On the sliding carriage of a wafer scriber, this plate holds a micrometer head that sets the table to 0.01 mm. The head's stem is Ø9.5 mm and 8 mm long, with its shoulder in front; 25 mm below its axis lies a ledge, reaching from 7 mm left to 13 mm right of the axis and 9 mm forward from the block's face, with clearance holes for M3 screws from below at 3.5 mm left and 6 mm right, 4 mm in front of that face. A return spring pushes the micrometer toward the operator with up to 18 N, and two hands pulling on the clamped carriage may add 2 × 50 N; 40 plates a year are needed, for a dry room.

The load of 118 N acts 25 mm above the ledge and tips the plate forward, away from the block behind it. So stiffness and footing decide the shape.

The post is 16 mm wide and as thick as the stem is long, 8 mm. Above its 8 mm high foot it bends by 118 × 17³ / (3 × 193,000 × 683) = 0.0015 mm. In aluminium it would be 0.004 mm, nearly half a division of the micrometer; hence stainless 303.

The foot fills the ledge and reaches 1 mm further forward than the post. The screws then hold on a lever of 5 mm instead of 4, with 118 × 25 / 5 / 2 = 295 N each. Their M3 threads are 6 mm deep and come from below, so the front stays free for the thimble. A third M3 hole, from the top, takes the screw that grips the stem.

Post and foot are milled in one piece; the bore is reamed from the front.

CAD program (OpenSCAD, mm):

```openscad
// Micrometer plate. About the Y micrometer; y = 0 on its front face.

$fn = 96;
eps = 0.01;

PITCH = 0.5;  // M3
SHAFT_Z = 134;
STEM_D = 9.5;  // micrometer head 0-13 mm
STEM_L = 8;
Y_LEDGE_TOP = -7;
Y_FINE_Z = 152;
Y_FOOT_X = [-7, 13];  // the micrometer plate's foot, from the micrometer
Y_FOOT_SCREWS = [-3.5, 6];
Y_FOOT_OUT = 1;
Y_FOOT_T = 8;
POST_TOP = 8.5;

low = SHAFT_Z + Y_LEDGE_TOP - Y_FINE_Z;

module block(xs, ys, zs) {
    translate([xs[0], ys[0], zs[0]])
        cube([xs[1] - xs[0], ys[1] - ys[0], zs[1] - zs[0]]);
}

// Blind threads, upwards from the origin; the core drill goes three pitches deeper.
module tap(size, pitch, depth) {
    translate([0, 0, -eps]) {
        cylinder(d = size, h = depth + eps);
        cylinder(d = size - pitch, h = depth + 3 * pitch + eps);
    }
}

difference() {
    union() {
        block(Y_FOOT_X, [-Y_FOOT_OUT, STEM_L], [low, low + Y_FOOT_T]);
        block([Y_FOOT_X[0], Y_FOOT_SCREWS[1] + 3], [0, STEM_L], [low, POST_TOP]);
    }

    // micrometer stem
    translate([0, -eps, 0])
        rotate([-90, 0, 0])
            cylinder(d = STEM_D, h = STEM_L + 2 * eps);

    // from the top into the stem's bore
    translate([0, STEM_L / 2, 0])
        cylinder(d = 3, h = POST_TOP + eps);

    // foot screws
    for (x = Y_FOOT_SCREWS)
        translate([x, STEM_L / 2, low])
            tap(3, PITCH, 6);
}
```
